In a toy quadcopter each propeller sits on a plastic gear, and this part carries the gear in its bearings. Heights are along the rotor axis.

Two oil-filled bronze bushes with 2.5 mm bores stand with their outer faces at -4.5 and 3.0 mm. The gear's hub starts at 3.1 mm. Its bore is 2.45 mm up to 5.5 mm, then 2.12 ±0.05 mm up to 10.3 mm. Below the lower bush there is room down to -6.1 mm.

The gear drives the propeller directly, so only bearing friction twists this part. It must hold gear and propeller down against 0.37 N of lift at 6,000 rpm and survive blade strikes. End play is to be 0.2 mm, without shims or adjustment. The gear must not work loose. We need 400,000 a year.

Lift tries to pull the rotor out upward, so the shaft has a 4 mm head, 0.8 mm thick, under the lower bush. A head on a 2.45 mm stem would waste most of the bar if turned; at 400,000 a year it is cold headed from steel wire.

The journal is 2.45 mm, which runs with 0.05 mm of clearance in the bushes. It ends in a step at 5.5 mm. The gear is pressed down to that step, so the distance from head to step sets the 0.2 mm end play and nothing needs adjusting.

Above the step the end is 2.2 mm across, knurled, with a tolerance of +0.04 mm. In the gear's bore it is 0.03 to 0.17 mm tight at the extremes. This fit alone resists the lift. A tapered tip starts it in the bore. The whole shaft is 15.4 mm long and ends 0.7 mm above the room's floor.

CAD program (FreeCAD, mm):

```python
"""Rotor shaft."""

import FreeCAD as App
import Part
from FreeCAD import Vector

LEAD_IN = 0.3
TOWER_BOTTOM = -4.3
BUSH_PROUD = 0.2
END_PLAY = 0.2
SHAFT_D, SHAFT_HEAD_D, SHAFT_HEAD_H = 2.45, 4, 0.8
SHAFT_Z = TOWER_BOTTOM - BUSH_PROUD - END_PLAY / 2
SHAFT_STEP = 5.5
SHAFT_TOP = 10
SHAFT_KNURL_D = 2.2


def shaft_profile():
    """Radius and height along the rotor shaft, from the rim of its head to its tip."""
    head, journal, knurl = SHAFT_HEAD_D / 2, SHAFT_D / 2, SHAFT_KNURL_D / 2
    return [(head - 0.2, SHAFT_Z - SHAFT_HEAD_H), (head, SHAFT_Z - SHAFT_HEAD_H + 0.2), (head, SHAFT_Z), (journal, SHAFT_Z), (journal, SHAFT_STEP),
            (knurl, SHAFT_STEP + journal - knurl), (knurl, SHAFT_TOP - 2 * LEAD_IN), (knurl - LEAD_IN, SHAFT_TOP)]


points = [(0, SHAFT_Z - SHAFT_HEAD_H), *shaft_profile(), (0, SHAFT_TOP)]
outline = Part.makePolygon([Vector(r, 0, z) for r, z in points + points[:1]])
shaft = Part.Face(outline).revolve(Vector(0, 0, 0), Vector(0, 0, 1), 360)

result = shaft
Part.show(result)
```
